- Carries the motors, circuit board and battery holder of a small quadcopter. Datum: centre of its top face, z up.
- Motors stand at (±30.05, ±30.05) mm. Each has three M1.4 x 4 screws from below on a 6.6 mm circle, one pointing outward, into 1.7 mm lugs. The shaft foot reaches z = -0.3.
- Four M2 screws enter from below, 18.03 mm out on the x and y axes. They must stay upright while other parts are lowered over them.
- Motor plugs, 5.5 x 3.2 mm and turned 45°, reach z = -1.3 at (±11.2, ±6.0). Their wires arrive from below.
- A 7.5 x 2.5 mm USB socket at (0, 11.6) reaches z = -1.2 and is used from below.
- Propellers, 52 mm across, blow down past it.
- Knock: 30 N upward at any motor.
- Insulated wires rub along it. Two of them, for the battery, pass down at (8.4, 0) in a clip 3.3 x 3.6 mm.
- 300 a year.

The upright screws call for threads in the plate itself, so I use 7075-T6, 2 mm thick: five M2 threads per hole. That thickness also leaves 2 mm of each motor screw for its 1.7 mm lug.

Arms 4.5 mm wide leave most of the propeller wash free. A 30 N knock gives 30 × 18 / 3.13 = 172 MPa where the arm starts to widen, against a yield near 500. Braces 1.7 mm wide join the pads and share twisting blows.

One 9 mm wide window serves the USB socket and two side windows the motor plugs. The side screw bosses then hang on 1.1 mm webs, the places to watch in a drop test. A 3 mm hole under each motor clears its shaft.

The plate is routed from sheet in one set-up, with inside corners of 1.5 mm or more for a small cutter. Tumbling takes off edges that would cut wires; anodising follows.

The part in build123d (millimetres):

```python
"""Frame plate. One routed piece: four arms, four braces and the board's seat.

The origin is the centre of the underside, z up; the brief's datum, the top face, lies at z = 2 here.
"""

from math import sqrt
from build123d import *

WHEELBASE = 85
MOTOR_XY = WHEELBASE / 2 / sqrt(2)
PLATE_T = 2
PAD_R = 6.2
PLATE_HALF = MOTOR_XY + PAD_R
BRACE_W = 1.7
ARM_W = 4.5
BAY_CORNER_R = 1.5
STACK_PITCH = 25.5  # the 25.5 mm M2 board pattern, turned 45 degrees
STACK_R = STACK_PITCH / sqrt(2)
STACK_BOSS_R = 2.7
M2 = 2
MOTOR_PCD = 6.6  # the three-screw M1.4 mount of 08xx to 11xx motors
MOTOR_HOLE = 1.6
CLIP_RELIEF = 3
USB_WINDOW = (9, 30.6, 1.5)  # width, length, corner radius
LEAD_WINDOW = (9.6, 20, 2.5)
WINDOW_BAR = 1.8
LEAD_WINDOW_X = USB_WINDOW[0] / 2 + WINDOW_BAR + LEAD_WINDOW[0] / 2

scallop_r = (STACK_PITCH - ARM_W) / 2
diagonal = lambda along, across: ((along - across) / sqrt(2), (along + across) / sqrt(2))
inside = PLATE_HALF - BRACE_W
with BuildSketch() as bay:
    with BuildLine():
        boss = diagonal(STACK_PITCH / 2 + STACK_BOSS_R, STACK_PITCH / 2)
        root = diagonal(STACK_PITCH / 2 + STACK_BOSS_R + scallop_r, ARM_W / 2)
        neck = diagonal(WHEELBASE / 2 - sqrt(PAD_R**2 - ARM_W**2 / 4), ARM_W / 2)
        brace = (MOTOR_XY - sqrt(PAD_R**2 - (inside - MOTOR_XY) ** 2), inside)
        for side in (1, -1):
            b, r, n, e = [(side * x, y) for x, y in (boss, root, neck, brace)]
            RadiusArc(b, r, -side * scallop_r)
            Line(r, n)
            RadiusArc(n, e, side * PAD_R)
        Line(brace, (-brace[0], inside))
        RadiusArc((-boss[0], boss[1]), boss, STACK_BOSS_R)
    make_face()
    fillet([v for v in bay.vertices() if v.Y > neck[1] - 0.1], BAY_CORNER_R)
with BuildSketch() as window:
    with Locations((LEAD_WINDOW_X, 0)):
        RectangleRounded(*LEAD_WINDOW)
    with Locations((STACK_R, 0)):
        Circle(STACK_BOSS_R, mode=Mode.SUBTRACT)
    fillet([v for v in window.vertices() if abs(v.Y) < STACK_BOSS_R], BAY_CORNER_R)
with BuildPart() as plate:
    with BuildSketch():
        RectangleRounded(2 * PLATE_HALF, 2 * PLATE_HALF, PAD_R)
        with PolarLocations(0, 4):
            add(bay.sketch, mode=Mode.SUBTRACT)
        with PolarLocations(0, 2):
            add(window.sketch, mode=Mode.SUBTRACT)
        RectangleRounded(*USB_WINDOW, mode=Mode.SUBTRACT)
    extrude(amount=PLATE_T)
    with PolarLocations(STACK_R, 4):
        Hole(M2 / 2)  # tapped, so that the stack screws stand fast as studs
    with PolarLocations(WHEELBASE / 2, 4, 45):
        Hole(CLIP_RELIEF / 2)
        with PolarLocations(MOTOR_PCD / 2, 3):
            Hole(MOTOR_HOLE / 2)

result = plate.part
```
